An inflatable rim is built from straight lengths of tube that meet at angles. This length lies between the bow and the shoulder, one on each side of the float.

- Outside diameter 120 mm; length 165 mm along the axis.
- At each end the tube turns 30 degrees in the same direction and meets a neighbour of equal diameter.
- Pressure: 0.25 bar, held all day in sun and salt water.
- An M8 bolt passes the wall at mid-length through a 12 mm hole, into a blind nut that is glued over the hole inside the tube. It lies on the underside, 19.5 degrees from the lowest line toward the inside of the bend.
- A 12 mm rubbing strip runs along the outermost line and can hide a seam.
- 300 a year; port and starboard should share one part.

Pressure sets a modest load: 0.025 MPa x 60 mm = 1.5 N/mm round the tube. A 1 mm polyester weave coated with synthetic rubber tears at 60 N/mm, which leaves plenty for snags and years of sun.

The panel is cut flat and rolled. Both ends are mitred at 15 degrees, half the turn, so the neighbours meet on equal ellipses. That makes the panel about 133 mm long on the inside of the bend and 197 mm on the outside.

The long seam is a 25 mm glued lap. At 1.5 N/mm its glue is sheared with only 0.06 MPa. It straddles the outermost line, so the rubbing strip runs along its middle. The upper ply steps over the lower one in a gentle joggle of 30 mm radius.

The 12 mm bolt hole is at mid-length and the mitres are symmetrical, so one cutting pattern serves both sides.

The part in CadQuery (millimetres):

```python
"""Quarter panel."""

import math
import cadquery as cq

TUBE_R = 60
FABRIC = 1  # Hypalon: a polyester weave coated with CSM and CR, 1,300 g/m2, that tears at 60 N a mm
TURN = 30  # each of the six mitres turns the tube so far
QUARTER_L = 165
PANEL_LAP, LAP_FROM, JOGGLE_R = 25, 168, 30  # the long seam's glued lap begins so many degrees from the inner side, over the top
BOND = 0.1  # glue line
BOLT_Y = 80
INSERT_D = 12
BAND_BOLT_AT = QUARTER_L / 2
sin = lambda degrees: math.sin(math.radians(degrees))
cos = lambda degrees: math.cos(math.radians(degrees))
BOLT_IN = BOLT_Y - TUBE_R
BOLT_ANGLE = 270 + math.degrees(math.asin(BOLT_IN / TUBE_R))  # where the bolts pass the cloth


def polar(centre, radius, angle):
    return (centre[0] + radius * cos(angle), centre[1] + radius * sin(angle))


def mitred(length, radius):
    """A solid length along x, mitred so that +y is the inside of the bend."""
    lean = radius * math.tan(math.radians(TURN / 2))
    short, long = length / 2 - lean, length / 2 + lean
    return (
        cq.Workplane("XY")
        .polyline([(-long, -radius), (long, -radius), (short, radius), (-short, radius)])
        .close()
        .extrude(radius, both=True)
    )


CLOTH_R, LAP_R, CLOTH_FLAT = TUBE_R - FABRIC / 2, TUBE_R + FABRIC / 2 + BOND, 1.5 * FABRIC  # middle of the cloth, and of its outer lap
JOGGLE_RISE = math.sqrt((LAP_R - JOGGLE_R) ** 2 + CLOTH_FLAT**2 - (CLOTH_R - JOGGLE_R) ** 2)
JOGGLE = math.degrees(math.atan(JOGGLE_RISE / (CLOTH_R - JOGGLE_R)) + math.atan(CLOTH_FLAT / (LAP_R - JOGGLE_R)))
LAP_SWEEP = math.degrees(PANEL_LAP / LAP_R)


def panel_shape(width):
    """Once round from the lap's inner edge, then up over that edge and on under the rubbing strip."""
    run = [(0, CLOTH_R, 360 - JOGGLE), (JOGGLE_RISE, JOGGLE_R, JOGGLE), (CLOTH_FLAT, LAP_R, LAP_SWEEP)]
    return polar((0, 0), CLOTH_R, LAP_FROM), LAP_FROM + 90, run, FABRIC, width


def panel(length):
    return ribbon(*panel_shape(length + 2 * TUBE_R)).intersect(mitred(length, TUBE_R + 3 * FABRIC))


QUARTER_HOLES = [(BAND_BOLT_AT - QUARTER_L / 2, BOLT_ANGLE, INSERT_D)]


def ribbon(start, heading, run, thickness, width):
    """A strip, width along x, whose middle follows run: rows of (straight, radius, degrees to the left)."""
    half, at = thickness / 2, start
    strip = cq.Workplane("YZ").moveTo(*polar(at, half, heading + 90))
    right = []  # the right edge's pieces, each as the points that lead back along it
    for straight, radius, turn in run:
        if straight:
            right.append([polar(at, half, heading - 90)])
            at = polar(at, straight, heading)
            strip = strip.lineTo(*polar(at, half, heading + 90))
        centre = polar(at, radius, heading + 90)
        middle, end = heading - 90 + turn / 2, heading - 90 + turn
        right.append([polar(centre, radius + half, middle), polar(at, half, heading - 90)])
        strip = strip.threePointArc(polar(centre, radius - half, middle), polar(centre, radius - half, end))
        at, heading = polar(centre, radius, end), heading + turn
    strip = strip.lineTo(*polar(at, half, heading - 90))
    for points in reversed(right):
        strip = strip.threePointArc(*points) if len(points) == 2 else strip.lineTo(*points[0])
    return strip.close().extrude(width / 2, both=True)


result = panel(QUARTER_L)
for x, angle, d in QUARTER_HOLES:
    across = cq.Plane(origin=(x, 0, 0), xDir=(1, 0, 0), normal=(0, cos(angle), sin(angle)))
    result = result.cut(cq.Workplane(across).circle(d / 2).extrude(TUBE_R + 1))
```
